Outer cover of a robot mower, screwed down on a closed tub. Millimetres from the ground under the rear axle's middle; x to the left, nose toward −y.
- Tub rim, M5 threads at x/y: ±74/−828, ±205/−770, ±296/−695, ±383/−574, ±408/−426, ±369/−277, ±276/−164, ±257/−14, ±257/132, ±151/213, 0/213.
- A 340 × 220 battery lifts out at 0/24, under a hatch seated at z 480.4; M4 screws at ±211/24, ±83/172, ±83/−124.
- Antenna gaskets, 70 across, level at ±310/−321/490: 14 cable hole, three 4.2 screws on a 34 circle, one foremost.
- Sensor tower at 0/−612/461, seat rising 5° rearward. Along the seat: 4.2 screws at ±36/58 and ±26/11, cable holes 18 at 0/48 and 14 at 0/4.
- Stop button, 22 thread, at 265/−638/462. Keypad at 324/−474, turned 12°. Rain electrodes, M3, 12 apart at 291/−583.
- Rear wheels 400 across, x 248 to 458.
- Front casters 157 across and 80 wide, their axles 80 from swivels at ±355/−854; they turn full circle.
- Sun and rain; 400 a year.

This is a large, thin, weathered skin with many seats, at 400 a year. I vacuum-form it in ASA, which keeps its colour in sunlight, with a 3.7 mm wall.

It is formed into a hollow tool, so the outside gets the accurate face. The skirt leans 5° and the raised seats 6° to release. Seat edges have a 9 mm radius and their roots 12 mm, because a stretched sheet thins at sharp corners.

The antennas, stop button and hatch stand on raised seats, so water runs away from their joints. The keypad lies in a 4 mm recess. The rain electrodes sit in a 6 mm dish that is meant to hold the drops. As drawn it doesn't: its floor tips 23° with the ridge, so water stands only at its low edge, about 3 mm below the upper electrode. Before the tool is made, the dish and its two holes must move to the level top ahead of the hatch, at 100/−180. That departs from the brief's 291/−583, so the buyer must agree to it first.

A router trims the hem, which rises to about z 415 over the 400 mm wheels. It also cuts a 400 × 274 mm opening, which clears the battery by 30 and 27 mm a side. Rim holes are 6.5 mm for M5, to take up forming scatter.

The model, in CadQuery:

```python
"""Shell."""

import math
import cadquery as cq

SIDES = (1, -1)
CLEAR = {3: 3.4, 4: 4.5, 5: 5.5, 6: 6.6, 8: 9, 10: 11, 12: 13}
INSERT_HOLE = {4: 5.6, 5: 6.4}  # heat-set inserts, 6.3 and 7.1 over the knurl
SHELL_WALL, SKIRT_DRAFT, SKIRT_FOOT, CREASE = 3.7, 5, 100, 13
CROWN = [(-1120, 305), (-1050, 349), (-1020, 363), (-960, 385), (-900, 401), (-828, 413), (-770, 420), (-695, 429), (-574, 442), (-426, 457), (-277, 466), (-160, 470), (0, 470), (340, 470)]
SHOULDER = [(0, -1063, 15, 14), (45, -1063, 15, 14), (78, -1060, 16, 15), (98, -1044, 22, 19), (114, -1012, 32, 25), (140, -955, 41, 30), (175, -890, 42, 33), (217, -838, 42, 35), (294, -762, 40, 37), (369, -684, 38, 38), (422, -604, 36, 40), (452, -520, 34, 42),
            (461, -432, 34, 44), (448, -335, 38, 46), (410, -215, 48, 48), (384, -100, 50, 50), (374, 20, 48, 50), (368, 125, 48, 50), (345, 200, 44, 50), (285, 246, 38, 50), (190, 260, 34, 50), (95, 261, 33, 50), (0, 261, 33, 50)]
HEM = [(-1100, 326), (-1000, 332), (-900, 337), (-835, 334), (-753, 315), (-710, 292), (-668, 255), (-634, 210), (-605, 174), (-572, 145), (-520, 130), (-446, 129), (-377, 135), (-311, 148), (-263, 180), (-230, 241), (-197, 303), (-157, 355), (-110, 390), (-29, 412), (60, 421), (160, 423), (300, 424)]
RIDGE = [(-780, 60, 90, 100, 130, 0), (-745, 95, 135, 150, 190, 3), (-700, 135, 185, 205, 252, 11), (-630, 172, 222, 248, 320, 22), (-550, 188, 240, 274, 362, 28), (-450, 192, 246, 284, 385, 29), (-350, 192, 246, 286, 374, 22), (-270, 192, 240, 275, 334, 12), (-215, 196, 228, 250, 286, 4), (-175, 200, 220, 235, 255, 0)]
RIDGE_BLEND, TOP_PATCHES, TOP_STRIPS, FLANK_PATCHES = 8, (-850, -720, -550, -385, -200), (-190, -65, 65, 190), (-1010, -850, -580, -250, -30, 200)
POD_AT, POD_TILT = (0, -612, 461), 5
POD_SEAT = cq.Location(POD_AT, (1, 0, 0), POD_TILT)  # the flat top of the hump
HUMP_FLAT, HUMP_FLANK, HUMP_NOSE, HUMP_TAIL = (56, -704), 135, 72, (-500, -200)
RIM_SCREWS = [(74, -828), (205, -770), (296, -695), (383, -574), (408, -426), (369, -277), (276, -164), (257, -14), (257, 132), (151, 213), (0, 213)]
PAD_DRAFT, PAD_EDGE, PAD_ROOT, DENT_SLOPE = 6, 9, 12, 18
PAD_THINNING = 0.1  # the sheet is stretched on the pads' sides
ANTENNA_X, ANTENNA_Y, ANTENNA_PAD_D, ANTENNA_PAD_Z = 310, -321, 84, 490
STOP_AT, STOP_PAD_D, STOP_HOLE = (265, -638, 462), 47, 22.3  # IEC 60947-5-1 22 mm panel hole
RAIN_AT, RAIN_D, RAIN_DEPTH, ELECTRODE_X = (291, -583), 24, 6, 6
KEYPAD_AT = (324, -474)
KEYPAD_TURN = -12
KEYPAD_SUNK = 4
KEYPAD = [(-24, -72, 18), (26, -80, 14), (26, 78, 14), (-30, 62, 20)]
HATCH_Y = 24
COAMING, COAMING_Z, OPENING = (446, 320, 60), 480.4, (400, 274, 40)  # the raised seat under the hatch
HATCH_SCREWS = [(211, 0), (83, 148), (-83, 148), (-211, 0), (-83, -148), (83, -148)]
STALK_SCREWS, STALK_CIRCLE, STALK_HOLE = 3, 17, 14
POD_SCREWS, POD_HOLES = [(36, 58), (26, 11)], [(0, 48, 18), (0, 4, 14)]  # on POD_SEAT


def tan(degrees):
    return math.tan(math.radians(degrees))


def polar(r, count, turn=0):
    return [(r * math.cos(a), r * math.sin(a)) for a in (math.radians(turn + 360 * k / count) for k in range(count))]


def both(points):
    """A half outline or pattern with its mirror image about x = 0."""
    return [*points, *[(-p[0], *p[1:]) for p in reversed(points) if p[0]]]


def rounded(length, width, r):
    return cq.Sketch().rect(length, width).vertices().fillet(r)


def through(rows, at):
    """The other columns of a table where its first is `at`, on curves that never overshoot."""
    at = min(max(at, rows[0][0]), rows[-1][0])
    k = min(sum(r[0] <= at for r in rows) - 1, len(rows) - 2)
    step = rows[k + 1][0] - rows[k][0]
    t, out = (at - rows[k][0]) / step, []
    for c in range(1, len(rows[0])):
        rate = [(rows[j + 1][c] - rows[j][c]) / (rows[j + 1][0] - rows[j][0]) for j in (max(k - 1, 0), k, min(k + 1, len(rows) - 2))]
        a, b = (2 * p * q / (p + q) if p * q > 0 else 0 for p, q in zip(rate, rate[1:]))
        out.append((1 + 2 * t) * (1 - t) ** 2 * rows[k][c] + t * (1 - t) ** 2 * step * a + t * t * (3 - 2 * t) * rows[k + 1][c] + t * t * (t - 1) * step * b)
    return out


def ease(t):
    t = min(max(t, 0), 1)
    return t ** 3 * (10 - 15 * t + 6 * t * t)


def ramp(u, blend):
    """0 below zero and u above it, with the corner blended."""
    if abs(u) >= blend:
        return max(u, 0)
    t = u / blend
    return blend * (3 + 8 * t + 6 * t * t - t ** 4) / 16


def crown(y):
    """Height of the band round the shell's top."""
    return sum(w * through(CROWN, y + d)[0] for d, w in ((-24, 1), (-12, 2), (0, 2), (12, 2), (24, 1))) / 8


def top_height(x, y):
    """Height of the shell's top: the band, two ridges and the hump."""
    x, band = abs(x), crown(y)
    foot_in, crest_in, crest_out, foot_out, high = through(RIDGE, y)
    rise = (ramp(x - foot_in, RIDGE_BLEND) - ramp(x - crest_in, RIDGE_BLEND)) / (crest_in - foot_in)
    fall = (ramp(x - crest_out, RIDGE_BLEND) - ramp(x - foot_out, RIDGE_BLEND)) / (foot_out - crest_out)
    aside = max(x - HUMP_FLAT[0], 0)
    away = math.hypot(aside / HUMP_FLANK, ramp(HUMP_FLAT[1] - y + 0.45 * aside, 8) / HUMP_NOSE)
    seat = POD_AT[2] + (y - POD_AT[1]) * tan(POD_TILT)
    hump = (seat - band) * (1 - ease(away)) * (1 - ease((y - HUMP_TAIL[0]) / (HUMP_TAIL[1] - HUMP_TAIL[0])))
    return band + high * (rise - fall) + hump


def on_top(x, y, below=0):
    """A plane on the shell's top, or so far below it."""
    normal = cq.Vector(top_height(x - 1, y) - top_height(x + 1, y), top_height(x, y - 1) - top_height(x, y + 1), 2).normalized()
    return cq.Plane(cq.Vector(x, y, top_height(x, y)) - normal * below, cq.Vector(0, 1, 0).cross(normal), normal)


def chords(points):
    """The way along a polyline to each of its points."""
    steps = [0.0]
    for a, b in zip(points, points[1:]):
        steps.append(steps[-1] + (b - a).Length)
    return steps


def ring_steps():
    plan = [cq.Vector(x, y) for x, y, *_ in both(SHOULDER[::-1])]
    return chords(plan + plan[:1])


def shell_ring(points):
    along = cq.Vector(1, 0, 0)
    return cq.Edge.makeSpline(points, [along, along], periodic=True, parameters=ring_steps(), scale=False)


def flank_rings(wall):
    """Rings round the shell from the skirt's foot over the shoulder, wall inside the outer face; they start at the tail."""
    rows, up, columns = SHOULDER[::-1], cq.Vector(0, 0, 1), []
    spots = [cq.Vector(x, y) for x, y, *_ in rows]
    steps = chords(spots)
    plan = cq.Edge.makeSpline(spots, [cq.Vector(1, 0, 0), cq.Vector(-1, 0, 0)], parameters=steps)
    for (x, y, width, drop), spot, step in zip(rows, spots, steps):
        out = up.cross(plan.tangentAt(step, mode="parameter"))
        edge = spot - out * width
        start, end = spot + up * (crown(y) - drop), edge + up * crown(edge.y)
        lean = end.z - crown((edge + out).y) + tan(CREASE)
        knee = start + (up * (1 / tan(SKIRT_DRAFT)) - out) * ((end.z - start.z - lean * width) / (1 / tan(SKIRT_DRAFT) - lean))
        foot = start + (out * tan(SKIRT_DRAFT) - up) * (start.z - SKIRT_FOOT)
        columns.append([(foot, knee - start), *[(start * (1 - t) ** 2 + knee * (2 * t * (1 - t)) + end * (t * t), (knee - start) * (1 - t) + (end - knee) * t) for t in (k * 0.225 for k in range(6))]])
    columns += [[tuple(cq.Vector(-v.x, v.y, v.z) for v in pair) for pair in column] for column in columns[-2:0:-1]]
    rings = []
    for ring in zip(*columns):
        curve = shell_ring([spot for spot, _ in ring])
        rings.append([spot + curve.tangentAt(step, mode="parameter").cross(rise).normalized() * wall for (spot, rise), step in zip(ring, ring_steps())])
    return rings


def pole_curve(poles):
    """The uniform cubic B-spline with these poles, drawn through its knots."""
    last = len(poles) - 3
    weights, knots = {1: (3, 7, 2), last - 1: (2, 7, 3)}, [poles[0]]
    for k in range(1, last):
        a, b, c = weights.get(k, (2, 8, 2))
        knots.append((poles[k] * a + poles[k + 1] * b + poles[k + 2] * c) * (1 / 12))
    knots.append(poles[-1])
    tangents = [(poles[1] - poles[0]) * 3, (poles[-1] - poles[-2]) * 3]
    return cq.Edge.makeSpline(knots, tangents, parameters=[float(k) for k in range(last + 1)], scale=False)


def skin(edges, ruled=False):
    """The face through a row of curves, without the loft's end caps."""
    wires = [cq.Wire.assembleEdges([edge]) for edge in edges]
    return cq.Solid.makeLoft(wires, ruled).Faces()[0]


def patched(faces, stations, strips=()):
    """Large faces as tangent patches that meet at these y and x."""
    planes = [cq.Face.makePlane(4000, 4000, cq.Vector(0, y, 0), cq.Vector(0, 1, 0)) for y in stations]
    planes += [cq.Face.makePlane(4000, 4000, cq.Vector(x, 0, 0), cq.Vector(1, 0, 0)) for x in strips]
    for plane in planes:
        faces = [part for face in faces for part in face.split(plane).Faces()]
    return cq.Shell.makeShell([face.copy() for face in faces])


def shell_body(wall):
    """The shell's outside as one solid, or with wall the room inside it."""
    sections = []
    for y in range(-1110, 331, 24):
        poles = both([on_top(x, y, wall).origin.toTuple() for x in (520, 460, *range(418, -1, -22))])
        sections.append(pole_curve([cq.Vector(*p) for p in poles]))
    block = cq.Solid.makeBox(1000, 1400, 460, cq.Vector(-500, -1100, SKIRT_FOOT + 5))
    under = min(block.split(patched([skin(sections)], TOP_PATCHES, TOP_STRIPS)).Solids(), key=lambda s: s.Center().z)
    rings = [shell_ring(ring) for ring in flank_rings(wall)]
    flank = patched([skin(rings[:2], ruled=True), skin(rings[1:])], FLANK_PATCHES)
    return min(under.split(flank).Solids(), key=lambda s: sum(f.geomType() == "PLANE" for f in s.Faces()))


def shell_pads(wall):
    """The raised seats for the antennas, the stop button and the hatch."""
    pads, inset, edge = [], wall and wall * tan(45 - PAD_DRAFT / 2) - PAD_THINNING, PAD_EDGE - wall
    for x, y, z, d in [(s * ANTENNA_X, ANTENNA_Y, ANTENNA_PAD_Z, ANTENNA_PAD_D) for s in SIDES] + [(*STOP_AT, STOP_PAD_D)]:
        r = d / 2 - inset
        cone = cq.Solid.makeCone(r + 40 * tan(PAD_DRAFT), r, 40, cq.Vector(x, y, z - wall - 40))
        pads.append(cq.Workplane(obj=cone).edges(">Z").fillet(edge).val())
    coaming = (
        cq.Workplane("XY", origin=(0, HATCH_Y, COAMING_Z - 20 - wall))
        .placeSketch(rounded(COAMING[0] + 4 - 2 * inset, COAMING[1] + 4 - 2 * inset, COAMING[2] + 2 - inset))
        .extrude(20, taper=PAD_DRAFT)
        .faces(">Z").edges().fillet(edge)
    )
    return [*pads, coaming.val()]


def keypad_seat():
    return cq.Location(on_top(*KEYPAD_AT, KEYPAD_SUNK)) * cq.Location((0, 0, 0), (0, 0, 1), KEYPAD_TURN)


def rain_seat():
    return cq.Location(on_top(*RAIN_AT, RAIN_DEPTH))


def keypad_dent(wall):
    grow = 1 + wall * tan(DENT_SLOPE / 2)
    floor = cq.Face.makeFromWires(cq.Wire.makePolygon([cq.Vector(x, y) for x, y, _ in KEYPAD], close=True))
    for x, y, r in KEYPAD:
        corner = min(floor.Vertices(), key=lambda v: (v.Center() - cq.Vector(x, y)).Length)
        floor = floor.fillet2D(r, [corner])
    rims = [floor.outerWire().offset2D(grow + k / tan(DENT_SLOPE))[0].moved(cq.Location((0, 0, k - wall))) for k in (0, 6)]
    return cq.Solid.makeLoft(rims, True).moved(keypad_seat())


def rain_dent(wall):
    r = RAIN_D / 2 + 1 + wall * tan(22.5)
    cone = cq.Solid.makeCone(r, r + 12, 12, cq.Vector(0, 0, -wall))
    return cq.Workplane(obj=cone).edges("<Z").fillet(7 + wall).val().moved(rain_seat())


def new_edges(joined, *parts):
    """The edges where the parts' faces meet each other."""
    old = cq.Compound.makeCompound([edge for part in parts for edge in part.Edges()])
    return [edge for edge in joined.Edges() if cq.Vertex.makeVertex(*edge.positionAt(0.5).toTuple()).distance(old) > 0.01]


def shell_form(wall):
    body, pads, dent = shell_body(wall), shell_pads(wall), rain_dent(wall)
    padded = body.fuse(*pads)
    form = padded.fillet(PAD_ROOT + wall, new_edges(padded, body, *pads))
    dented = form.cut(dent)
    form = dented.fillet(PAD_EDGE - wall, new_edges(dented, form, dent))
    return form.cut(keypad_dent(wall))


def through_wall(place, d, wall):
    """A hole down the z of a place on a wall's outer face."""
    return cq.Solid.makeCylinder(d / 2, wall + 2, cq.Vector(0, 0, -wall - 1)).moved(place)


def rim_places():
    return [cq.Location(on_top(x, y)) for x, y in both(RIM_SCREWS)]


ANTENNAS = [cq.Location((s * ANTENNA_X, ANTENNA_Y, ANTENNA_PAD_Z), (0, 0, 1), 90) for s in SIDES]


def shell_holes():
    places = [(at, CLEAR[5] + 1) for at in rim_places()] + [(cq.Location((x, HATCH_Y + y, COAMING_Z)), INSERT_HOLE[4]) for x, y in HATCH_SCREWS]
    places += [(at * cq.Location((x, y, 0)), CLEAR[4]) for at in ANTENNAS for x, y in polar(STALK_CIRCLE, STALK_SCREWS, 60)] + [(at, STALK_HOLE) for at in ANTENNAS]
    places += [(POD_SEAT * cq.Location((x, y, 0)), CLEAR[4]) for x, y in both(POD_SCREWS)] + [(POD_SEAT * cq.Location((x, y, 0)), d) for x, y, d in POD_HOLES]
    places += [(cq.Location(STOP_AT), STOP_HOLE), (keypad_seat(), 14), *[(rain_seat() * cq.Location((0, s * ELECTRODE_X, 0)), CLEAR[3]) for s in SIDES]]
    return [through_wall(at, d, SHELL_WALL) for at, d in places]


below_hem = (
    cq.Workplane("YZ", origin=(-600, 0, 0))
    .spline(HEM)
    .lineTo(HEM[-1][0], 0)
    .lineTo(HEM[0][0], 0)
    .close()
    .extrude(1200)
)
opening = cq.Workplane("XY", origin=(0, HATCH_Y, COAMING_Z - 8)).placeSketch(rounded(*OPENING)).extrude(10)
waste = [shell_form(SHELL_WALL), below_hem.val(), opening.val()]
shell = shell_form(0).cut(*waste, *shell_holes())

result = cq.Workplane(obj=shell)
```
